A glowing band runs round the robot between its skirt and its body. It shows the robot's state from every side, and the body stands on it.

Heights are from the floor and radii from the robot's axis. The visible face runs from radius 244 at 214 mm to radius 239.5 at 241 mm. Below, a fixed seat offers a flat top at 217 mm, out to radius 241.2. Above, the body's foot rests at 241 mm. Its inner half is cut away to radius 238.15, leaning inward 12 degrees, for 5.3 mm of height, and this should centre it. An LED strip sits inside at radius 226, between 222 and 232 mm.

The ring carries about 5 kg of body and head, plus a 50 N push from a guest. Single LEDs shouldn't show as dots. The bumper skirt slides 1.5 mm beneath, so nothing may hang below 214 mm. One per robot, 2,000 a year.

The ring must pass light and carry load at once. Opal polycarbonate spreads the light and is tough enough for knocks. The LED strip stands about 12 mm behind the wall, which gives each point room to blend.

The section follows the load. The body rests on a shoulder 1.65 mm wide at 241 mm, and a ledge inside the foot rests on the seat at 217 mm. A lip, 1.5 mm thick at its root and 1.9 mm at its lower edge, reaches down outside the seat to 214 mm and hides it, with 0.8 mm of radial play for moulding size and heat.

A tongue 5 mm high rises into the body's cut-away, leaning 12 degrees so that the shell finds its place as it is lowered. It has 0.3 mm of play. The ring needs no screws, since the body traps it.

All upright faces lean so that core and cavity part along the axis. It is injection moulded in one piece, parted at the foot.

CAD program (FreeCAD, mm):

```python
"""Light ring."""

import math
import FreeCAD as App
import Part
from FreeCAD import Vector

WALL = 3
LAP = 5  # height of the half laps between shells
LAP_PLAY = 0.15
RING_FOOT_R, RING_TOP_R = 244, 239.5
RING_Z = 214
BODY_Z = 241
RING_SEAT_R, RING_SEAT_TOP, RING_PLAY, RING_LEDGE = 241.2, RING_Z + WALL, 0.8, 2.5


def tan(angle):
    return math.tan(math.radians(angle))


lap, lean, rebate = RING_TOP_R - WALL / 2 - LAP_PLAY, LAP * tan(12), RING_SEAT_R + RING_PLAY
points = [
    (RING_FOOT_R, RING_Z),
    (RING_TOP_R, BODY_Z),
    (lap, BODY_Z),
    (lap - lean, BODY_Z + LAP),
    (lap - lean - 1.8, BODY_Z + LAP),
    (RING_TOP_R - WALL - 0.2, BODY_Z),
    (rebate - RING_LEDGE, RING_SEAT_TOP),
    (rebate, RING_SEAT_TOP),
    (rebate + 0.1, RING_Z),
]
profile = Part.makePolygon([Vector(r, 0, z) for r, z in points + points[:1]])
ring = Part.Face(profile).revolve(Vector(0, 0, 0), Vector(0, 0, 1), 360)

result = ring
Part.show(result)
```
